Between a drone's motor and its propeller goes this piece. It stands on the flat neck of the motor's bell, 16 mm across, which has two M2.5 threads on an 11 mm circle, 5.5 deep. A shaft of 3.96 mm rises 6.5 mm from the neck's middle, with a retaining clip 7 mm across and 0.6 thick lying round its foot. The propeller's underside must sit 13 mm above the neck. Its hub is 23.5 mm across, has a moulded bore that widens from 6 mm inside to 6.17 mm at the underside, and is held by four M3 x 16 screws on a 15.5 mm circle, which come 6.2 mm out of it. Torque reaches 0.6 N m and thrust 24 N at up to 7,500 rpm, so it must run true. Salt spray wets it. Output is 12,000 a year.

Running true comes first, so I turn the 4 mm bore and the 6.1 mm pilot in one chucking. The bore sits on the shaft, and the pilot stands 2.5 mm up into the propeller. Where its chamfer starts, 2.2 mm up, the hub's bore is still 6.13 mm wide, so a 6 mm pilot would let the propeller sit 0.07 mm off centre. At 6.1 mm that is under 0.02 mm, and the pilot still clears the counterbores by 0.05 mm. The body is 23 mm across and 13 high, which leaves 2.25 mm of metal outside the M3 threads.

Two M2.5 screws hold it to the bell. Their heads sink 8 mm into counterbores, on 5 mm of floor, so the propeller lies flat above them. They stand midway between the M3 holes and leave 1.6 mm of metal to each. If friction failed, 0.6 N m would load each screw with 55 N, or 16 MPa.

A recess 7.5 mm wide and 1 deep underneath clears the shaft's clip. 6061 aluminium is light, takes threads and is anodised against the salt.

The model, in OpenSCAD:

```openscad
// Propeller adapter.

$fn = 96;

ADAPTER_D = 23;
ADAPTER_H = 13;
ADAPTER_SCREWS = 11;  // two M2.5 into the bell's neck
ADAPTER_FLOOR = 5;
PILOT = [6.1, 2.5];  // centres the propeller, whose bore widens to 6.17 at the underside
SHAFT_D = 4;
CLIP_ROOM = [7.5, 1];
HUB_PCD = 15.5;
eps = 0.01;

module adapter_profile() {
    r = ADAPTER_D / 2;
    pilot = PILOT[0] / 2;
    top = ADAPTER_H + PILOT[1];
    polygon([
        [SHAFT_D / 2, 0],
        [r - 0.5, 0],
        [r, 0.5],
        [r, ADAPTER_H - 0.4],
        [r - 0.4, ADAPTER_H],
        [pilot, ADAPTER_H],
        [pilot, top - 0.3],
        [pilot - 0.3, top],
        [SHAFT_D / 2, top]
    ]);
}

module adapter() {
    difference() {
        rotate_extrude() adapter_profile();

        translate([0, 0, -eps])
            cylinder(d = CLIP_ROOM[0], h = CLIP_ROOM[1] + eps);

        for (a = [0 : 90 : 270])
            rotate([0, 0, a])
                translate([HUB_PCD / 2, 0, -eps])
                    cylinder(r = 1.5, h = ADAPTER_H + 2 * eps);  // M3

        for (a = [45, 225])
            rotate([0, 0, a])
                translate([ADAPTER_SCREWS / 2, 0, 0]) {
                    translate([0, 0, -eps])
                        cylinder(r = 1.35, h = ADAPTER_H + 2 * eps);
                    translate([0, 0, ADAPTER_FLOOR])
                        cylinder(r = 2.4, h = ADAPTER_H - ADAPTER_FLOOR + eps);
                }
    }
}

adapter();
```
